A clamp is wanted to hold down a cylindrical pressure housing on an underwater vehicle.

The housing is 234 mm in diameter, anodised, and lies in a half-round plastic support 30 mm thick. Measured from the housing's axis, the support's top edge is 1 mm down. It has an M6 thread 141 mm to each side, in the middle of its thickness and 22 mm deep. Spanners reach the bolts only from above. The next housing lies 300 mm away with the same clamp, so nothing may pass 150 mm from the axis.

Two clamps share one housing of up to 90 kg. If the vehicle is thrown about at 2 g, each clamp takes 0.9 kN upward. It must not mark the anodising. Seawater; 24 a year.

Each leg of the clamp carries 0.45 kN. A band 14 mm thick and 30 mm wide sees about 1 MPa of plain tension from that. The bolt also pulls 17 mm outside the band's middle, which bends the band with up to 7.7 N m and adds 8 MPa. HDPE yields at about 25 MPa, so it bears the 9 MPa more than twice over, and it is kind to the anodising. I rout the outline from 30 mm sheet and drill the two bolt holes from its edge in a jig.

The band is a half ring of 117 mm inside radius. Its feet end level with the housing's axis, which leaves 1 mm over the support, so the bolts pull the band tight on the housing.

The ears are 30 mm high and spread the bolt's pull in the soft plastic. With an M6 × 50 flange bolt, 19 mm of thread enters the support. They end at 149 mm, so neighbouring clamps stay 2 mm apart. The corner between band and ear has a radius of only 4.5 mm, to keep clear of the bolt's flange.

CAD program (FreeCAD, mm):

```python
"""Pod arch."""

import FreeCAD as App
import Part
from FreeCAD import Vector

Y = Vector(0, 1, 0)
SIDES = (-1, 1)  # the clamp's two ears, along x
POD_D = 234
CRADLE_T = 30
ARCH_T = 14
ARCH_BOLT = 141
ARCH_EAR = 30


def clear(places, way, m, depth):
    """ISO 273 medium clearance holes."""
    d = {3: 3.4, 4: 4.5, 5: 5.5, 6: 6.6, 8: 9, 10: 11, 12: 13.5}[m]
    return [Part.makeCylinder(d / 2, depth, p, way) for p in places]


def make_pod_arch():
    width = 2 * ARCH_BOLT + 16
    band = Part.makeCylinder(POD_D / 2 + ARCH_T, CRADLE_T, Vector(0, 0, 0), Vector(0, 0, 1), 180)
    ears = Part.makeBox(width, ARCH_EAR, CRADLE_T, Vector(-width / 2, 0, 0))
    arch = band.fuse(ears).removeSplitter()
    corners = [
        e for e in arch.Edges
        if abs(e.CenterOfMass.z - CRADLE_T / 2) < 1e-3
        and abs(e.CenterOfMass.x) < ARCH_BOLT
        and e.CenterOfMass.y > 1
    ]
    arch = arch.makeFillet(4.5, corners)
    arch = arch.cut(Part.makeCylinder(POD_D / 2, CRADLE_T))
    for hole in clear([Vector(s * ARCH_BOLT, 0, CRADLE_T / 2) for s in SIDES], Y, 6, ARCH_EAR):
        arch = arch.cut(hole)
    return arch


result = make_pod_arch()
Part.show(result)
```
